A jack's hand pump needs a barrel for its plunger, which is 8.96 mm in diameter and moves 20 mm. The barrel stands in a cast boss; measure from the boss's top. The well there is tapped M18 x 1.5 down to 10.5 mm and ends in a flat floor at 13 mm, with a copper ring 12.2 x 16 x 1.5 mm on it. An inlet valve's spring, 4.5 mm across and 2.3 mm off the axis, pushes up against the barrel's foot. The plunger's shoulder must stop on the barrel's top, 38 mm above the boss, with its tip then 39 mm lower. Oil reaches 79 MPa at worst. Fitters tighten the barrel with a spanner. The jack stands on wet floors, and the yearly need is 8,000.

A spanner has to grip it, so C45 hexagon bar, 20 mm across flats, saves milling. It is sawn, turned, threaded and reamed, then painted outside only.

The barrel is 49.5 mm long: 38 mm above the boss and 11.5 mm down to the copper ring. The 9 mm bore goes 42 mm deep, 3 mm past the plunger's tip. Below it only a 2.5 mm hole continues, which leaves enough of the foot's face for the inlet spring to stand on.

The weakest wall is at the thread relief, 15.8 mm outside. There the hoop stress is 79 x (7.9² + 4.5²) / (7.9² − 4.5²) = 155 MPa, well within this steel. The foot is 16 mm across, to match the copper ring. The bore's mouth opens to 9.8 mm, so that the plunger's seal enters without being cut.

The model, in CadQuery:

```python
"""Pump barrel, standing with its foot on z = 0; the boss's top is at z = 11.5."""

import math
import cadquery as cq

POINT = math.tan(math.radians(31))  # a drill's point: depth for each mm of radius


def groove(d, root, z, width):
    """The corners of a square groove in a round of diameter d. Outlines are lists of (diameter, z), z rising."""
    return [(d, z), (root, z), (root, z + width), (d, z + width)]


PUMP_THREAD = 18
BARREL_AF, BARREL_L, BARREL_HEX, PLUNGER_D = 20, 49.5, 17, 9
BARREL = [(0, 0), (16, 0), (16, 1.5), (PUMP_THREAD, 2.5), *groove(PUMP_THREAD, 15.8, BARREL_HEX - 2.5, 2.5)[:3], (18.5, BARREL_HEX), (23.2, BARREL_HEX + 2.5), (23.2, BARREL_L - 2.5), (18.5, BARREL_L), (0, BARREL_L)]
BARREL_MOUTH = [(PLUNGER_D, BARREL_L - 0.7), (PLUNGER_D + 0.8, BARREL_L)]
BORE_END = BARREL_L - 42
BORE = [(0, BORE_END - PLUNGER_D / 2 * POINT), (PLUNGER_D, BORE_END), *BARREL_MOUTH, (0, BARREL_L)]


def turned(outline):
    """The round that an outline, begun and ended on the axis, sweeps about Z."""
    return (
        cq.Workplane("XZ")
        .polyline([(d / 2, z) for d, z in outline])
        .close()
        .revolve(360, (0, 0, 0), (0, 1, 0))
    )


hexagon = cq.Workplane("XY").polygon(6, BARREL_AF / math.cos(math.radians(30))).extrude(BARREL_L)
inlet = cq.Workplane("XY").circle(2.5 / 2).extrude(8)

result = turned(BARREL).intersect(hexagon).cut(turned(BORE)).cut(inlet)
```
